Design the front housing of a hot-swap tray for a 2.5-inch drive. It joins two steel rails and carries a swinging handle and a sliding latch. Measure from the centre of its back plane, at the underside, in mm, with left and right as seen from the front. Two vertical pins, 2 thick with 2.6 x 0.9 heads, stand 8.3 ahead and 32.1 right, and 9.8 ahead and 22.9 left. Handle and latch need 12 of clear height, and the latch's plate slides on a plane 12.8 ahead. The rails bring 2.2 x 7 screws at 22 left, 4 up; 31.6 left, 12.2 up; and 26.4 right at both heights. Their 2.1 locating holes are 31.6 left, 4 up, and 31.6 right, 12.2 up. Between housing and rails goes a vented EMI shield of 0.1 steel, 67.4 wide. It lies on the roof, 15.8 up, as far as 11 ahead, and hooks 0.6 deep into the underside 5.5 ahead. Two 0.5 light fibres come from the rear, 25.3 and 27.6 left, and end 6.3 ahead, 3 up, facing the latch's light guides. The handle's spring, of 0.55 wire, is coiled round the handle's pin at a mean radius of 1.6; its upper leg bears on the housing 13.3 up and runs rearward, 30 degrees to the left. The latch's spring, 3.2 across, lies 9.5 ahead, 8.1 up, and bears on the housing's left wall. A jammed drive puts 330 N rearward on the handle's pin, 6 up. Cooling air passes through. The bay is 73.6 wide, plastics must be V-0, and we need 200,000 a year.

The shape is a hollow box full of cross features, so I injection mould it in black PC-ABS V0, with slides for the pin holes and for the shield's groove across the underside. It is 73.2 mm wide, which leaves 0.2 mm a side in the bay, and 16.2 mm high: 12 mm clear between a floor and roof of 2.1 mm. The shield's seat leaves 1.7 mm of the roof, and its groove 1.4 mm of the floor.

The right side is open between two round cheeks, so the handle can swing out. Each pin's head presses into a 2.55 mm counterbore in the roof. The lower cheek takes about 210 N of the jam load on 2 x 1.8 mm, or 58 MPa. That is close to yield and needs a test.

The middle of the back wall is open for air, with two struts across it. Four cored bosses, 4.4 mm across and tied to roof or floor, take the screws in 1.8 mm holes. One 2 mm peg places each rail, and the clamped screws keep it from turning.

The model, in FreeCAD:

```python
"""Bezel."""

import FreeCAD as App
import Part
from FreeCAD import Vector
from math import cos, radians, sin, tan

HEIGHT = 16.2
MID = HEIGHT / 2
LEFT, RIGHT = 1, -1
DRAFT = 0.6
PLAY = 0.2
EDGE_R = 0.4
SCREW_D = 2.2
PILOT_D = 1.8
LOW_Z = MID - 4.1
HIGH_Z = MID + 4.1
TAB_SCREW_Y, FOOT_SCREW_Y = {LEFT: 31.6, RIGHT: 26.4}, {LEFT: 22, RIGHT: 26.4}
SCREW_PLACES = [(side * y[side], z) for side in (LEFT, RIGHT) for y, z in ((FOOT_SCREW_Y, LOW_Z), (TAB_SCREW_Y, HIGH_Z))]
PEG_Y = 31.6
PEG_Z = {LEFT: LOW_Z, RIGHT: HIGH_Z}
PEG_D = 2
PEG_L = 1.4
PEG_PLACES = [(side * PEG_Y, z) for side, z in PEG_Z.items()]
SHIELD_T = 0.1
SHIELD_R = 0.4
FINGERS = 16
FINGER_PITCH = 4.3
SLOT_ROOT = 1.4
SHIELD_HALF = (FINGERS * FINGER_PITCH - SLOT_ROOT) / 2
FOLD_X = -11
SEAT_TOP = HEIGHT - 0.4
GROOVE_X, GROOVE_H = (-5.8, -4.3), 0.8  # under the bezel
VENT_W, VENT_H, VENT_WEB, VENT_Y = 3.4, 3.65, 0.4, 27.3
VENT_COLUMNS = {1: range(14), 0: range(15), -1: range(3, 14)}  # of the upper, middle and lower row
BEZEL_HALF, BEZEL_FRONT, WALL = 36.6, -12.8, 2.1
BACK_X, CAM_ROOM_X, SET_BACK = -1.6, -1.2, 0.3
STRUTS_Y, STRUT_W = [VENT_Y - (VENT_W + VENT_WEB) * i for i in (3.5, 9.5)], 1
CHEEK_R = 4.5
PIVOT = (BEZEL_FRONT + CHEEK_R, CHEEK_R - BEZEL_HALF)
SIDE_STEP_X, SIDE_STEP_Z = -4, 11.8
OPEN = 60  # degrees that the handle swings
STOP_X, STOP_END_Y, STOP_TOP, NOSE_ROOM_Y = -2.6, -30, 9.4, -35.55
BOSS_X, BOSS_D = -6.4, 2 * SCREW_D
PIN_L = 15.4
PIN_SEAT_D = 2.1
PIN_Z = 0.3
PIN_LEAD = 0.2
HEAD_L = 0.9
HEAD_SEAT_D = 2.55
HEAD_Z = PIN_Z + PIN_L - HEAD_L
TORSION_WIRE = 0.55
TORSION_R = 1.6
LEG_ANGLE = 30  # of the upper leg, from the rear toward the left; the lower leg points to the left
TORSION_OUT = TORSION_R + TORSION_WIRE / 2
HUB_R = 3.6
CAM_Z = (3.8, 8.4)
NOSE_X = PIVOT[0] - 1
NOSE_Y = -39.5
NOSE_T = 3
NOSE_FLANK = [(NOSE_X + NOSE_T, NOSE_Y), (PIVOT[0] + HUB_R, -35.4)]
LATCH_SIDE_Y = 30.4
GUIDE_PIN = (-9.8, 22.9)
SPRING_X = -9.5
SPRING_D = 3.2
SPRING_ROOM, CRADLE_T = SPRING_D / 2 + PLAY, 1.2
LIGHTS_Y = (25.3, 27.6)
LIGHT_Z = 3
FIBRE_BLOCK_TOP, FUNNEL_TIP, FUNNEL_W, FUNNEL_H, FUNNEL_Z = 4.4, 0.9, 1.2, 1.7, 2.65


def span(x, y, z):
    """A box from x[0] to x[1], from y[0] to y[1] and from z[0] to z[1]."""
    return Part.makeBox(x[1] - x[0], y[1] - y[0], z[1] - z[0], Vector(x[0], y[0], z[0]))


def prism(points, way):
    """The polygon through the points, extruded along way."""
    return Part.Face(Part.makePolygon([*points, points[0]])).extrude(way)


def tapered(x, front, rear):
    """A block from the rectangle front at x[0] to the rectangle rear at x[1], each given as its y and z ranges."""
    (fy, fz), (ry, rz) = front, rear
    # a wedge tapers along its own y, which is turned to x here
    block = Part.makeWedge(fz[0], x[0], fy[0], ry[0], rz[0], fz[1], x[1], fy[1], ry[1], rz[1])
    block.Placement = App.Placement(Vector(0, 0, 0), App.Rotation(Vector(1, 1, 1), -120))
    return block


def drafted(x, y, z, length, taper=DRAFT):
    """A block that starts at x with the rectangle y, z and narrows by taper toward +x."""
    loss = length * tan(radians(taper))
    return tapered((x, x + length), (y, z), ((y[0] + loss, y[1] - loss), (z[0] + loss, z[1] - loss)))


def screw_cones(front_r, rear_r):
    """Cones at the screws' places, from the bosses' front to the bezel's back."""
    cones = []
    for y, z in SCREW_PLACES:
        cone = Part.makeCone(front_r, rear_r, -BOSS_X, Vector(BOSS_X, y, z), Vector(1, 0, 0))
        if z < MID:  # the seam goes into the floor, that of the upper cones into the roof
            cone.rotate(Vector(BOSS_X, y, z), Vector(1, 0, 0), 180)
        cones.append(cone)
    return cones


def about_pivot(x, y, angle):
    """Where the point x, y from the pivot lies once it is turned by angle."""
    turn = radians(angle)
    return PIVOT[0] + x * cos(turn) - y * sin(turn), PIVOT[1] + x * sin(turn) + y * cos(turn)


def upright_edges(solid, x, y):
    """The solid's vertical edge at x, y, in a list."""
    return [edge for edge in solid.Edges if all(abs(v.X - x) + abs(v.Y - y) < 1e-6 for v in edge.Vertexes)]


def bezel_outside():
    """The bezel's drafted block, with the seat for the shield's top leaf and room for its two bends."""
    block = drafted(BEZEL_FRONT, (-BEZEL_HALF, BEZEL_HALF), (0, HEIGHT), -BEZEL_FRONT)
    front = FOLD_X - 0.3
    low = SEAT_TOP + front * tan(radians(DRAFT))
    half = SHIELD_HALF + PLAY
    for points in (
        [(front, HEIGHT), (front, SEAT_TOP), (-SHIELD_R, low), (0, low - SHIELD_R), (0, HEIGHT)],
        [(0, 0), (-SHIELD_R - SHIELD_T, 0), (0, SHIELD_R + SHIELD_T)],
    ):
        block = block.cut(prism([Vector(x, -half, z) for x, z in points], Vector(0, 2 * half, 0)))
    return block


bezel = bezel_outside()

# hollow; its back wall is open before the shield's vents, but for two struts
bezel = bezel.cut(
    drafted(BEZEL_FRONT, (WALL - BEZEL_HALF, BEZEL_HALF - WALL), (WALL, HEIGHT - WALL), BACK_X - BEZEL_FRONT)
)
struts = [span((BACK_X, 0), (y - STRUT_W / 2, y + STRUT_W / 2), (0, HEIGHT)) for y in STRUTS_Y]
for row, columns in VENT_COLUMNS.items():
    pitch_y, pitch_z = VENT_W + VENT_WEB, VENT_H + VENT_WEB
    vents = span(
        (BACK_X, 0),
        (VENT_Y - pitch_y * (columns[-1] + 0.5), VENT_Y - pitch_y * (columns[0] - 0.5)),
        (max(MID + pitch_z * (row - 0.5), WALL + PLAY), min(MID + pitch_z * (row + 0.5), HEIGHT - WALL - PLAY)),
    )
    bezel = bezel.cut(vents.cut(struts))

# the right side is open for the cam, between two round cheeks
for x, z in ((CAM_ROOM_X, SIDE_STEP_Z), (SIDE_STEP_X, HEIGHT - WALL)):
    bezel = bezel.cut(drafted(BEZEL_FRONT, (-BEZEL_HALF - 1, PIVOT[1]), (WALL, z), x - BEZEL_FRONT))
plan = span((BEZEL_FRONT, 1), (-BEZEL_HALF, BEZEL_HALF), (0, HEIGHT))
plan = plan.makeFillet(CHEEK_R, upright_edges(plan, BEZEL_FRONT, -BEZEL_HALF))
plan = plan.makeChamfer(EDGE_R, upright_edges(plan, BEZEL_FRONT, BEZEL_HALF))
bezel = bezel.common(plan)

# the left wall stands back, so that the latch slides on roof and floor alone
bezel = bezel.cut(drafted(BEZEL_FRONT, (0, BEZEL_HALF), (WALL, HEIGHT - WALL), SET_BACK))

# stop: the nose of the open handle lies flat on its slanted face, with its tip in a window of the back wall
(x0, y0), (x1, y1) = [about_pivot(x - PIVOT[0], y - PIVOT[1], OPEN) for x, y in NOSE_FLANK]
face = [(x, y0 + (y1 - y0) * (x - x0) / (x1 - x0)) for x in (STOP_X, CAM_ROOM_X)]
stop = [*face, (CAM_ROOM_X, STOP_END_Y), (STOP_X, STOP_END_Y)]
bezel = bezel.fuse(prism([Vector(x, y, WALL) for x, y in stop], Vector(0, 0, STOP_TOP - WALL)))
bezel = bezel.cut(span((CAM_ROOM_X, 0), (NOSE_ROOM_Y, face[1][1]), (CAM_Z[0] - 2 * PLAY, CAM_Z[1] + 2 * PLAY)))

# seat for the upper leg of the handle's spring
x0, y0 = about_pivot(0, -TORSION_OUT, LEG_ANGLE)
leg = [(x, y0 + (x - x0) * tan(radians(LEG_ANGLE))) for x in (SIDE_STEP_X, BACK_X)]
seat = [*leg, (BACK_X, y0), (SIDE_STEP_X, y0)]
bezel = bezel.fuse(prism([Vector(x, y, SIDE_STEP_Z) for x, y in seat], Vector(0, 0, HEIGHT - WALL - SIDE_STEP_Z)))

# screw bosses, tied to roof and floor, and the block that holds the fibres' ends
spread = -BOSS_X * tan(radians(DRAFT))
bezel = bezel.fuse(screw_cones(BOSS_D / 2, BOSS_D / 2 + spread))
bezel = bezel.fuse(
    drafted(BOSS_X, (FOOT_SCREW_Y[LEFT], LATCH_SIDE_Y), (WALL - PLAY, FIBRE_BLOCK_TOP), -BOSS_X, -DRAFT)
)

# the cored holes in which the screws form their threads, and the funnels that lead the fibres to the light guides
bezel = bezel.cut(screw_cones(PILOT_D / 2 - spread, PILOT_D / 2))
for y in LIGHTS_Y:
    funnel = tapered(
        (BOSS_X, 0),
        ((y - FUNNEL_TIP / 2, y + FUNNEL_TIP / 2), (LIGHT_Z - FUNNEL_TIP / 2, LIGHT_Z + FUNNEL_TIP / 2)),
        ((y - FUNNEL_W / 2, y + FUNNEL_W / 2), (FUNNEL_Z - FUNNEL_H / 2, FUNNEL_Z + FUNNEL_H / 2)),
    )
    bezel = bezel.cut(funnel)

# cradle for the outer end of the latch's spring, open to the front
wall_y, mouth = BEZEL_HALF - WALL, SPRING_X - SPRING_ROOM
cradle = drafted(
    mouth,
    (wall_y - CRADLE_T, wall_y + CRADLE_T),
    (MID - SPRING_ROOM - CRADLE_T, MID + SPRING_ROOM + CRADLE_T),
    BACK_X - mouth,
    -DRAFT,
).cut(
    drafted(
        mouth,
        (wall_y - 2 * CRADLE_T, wall_y + 2 * CRADLE_T),
        (MID - SPRING_ROOM, MID + SPRING_ROOM),
        2 * SPRING_ROOM,
    )
)
bezel = bezel.fuse(cradle)

# pegs for shield and rails, and the groove for the shield's lower edge
for y, z in PEG_PLACES:
    shank = Part.makeCylinder(PEG_D / 2, PEG_L - PIN_LEAD, Vector(0, y, z), Vector(1, 0, 0))
    lead = Part.makeCone(
        PEG_D / 2, PEG_D / 2 - PIN_LEAD, PIN_LEAD, Vector(PEG_L - PIN_LEAD, y, z), Vector(1, 0, 0)
    )
    bezel = bezel.fuse(shank.fuse(lead))
bezel = bezel.cut(span(GROOVE_X, (-SHIELD_HALF - PLAY, SHIELD_HALF + PLAY), (0, GROOVE_H)))
for x, y in (PIVOT, GUIDE_PIN):
    bezel = bezel.cut(Part.makeCylinder(PIN_SEAT_D / 2, HEIGHT, Vector(x, y, 0)))
    bezel = bezel.cut(Part.makeCylinder(HEAD_SEAT_D / 2, HEIGHT - HEAD_Z, Vector(x, y, HEAD_Z)))

result = bezel.removeSplitter()
Part.show(result)
```
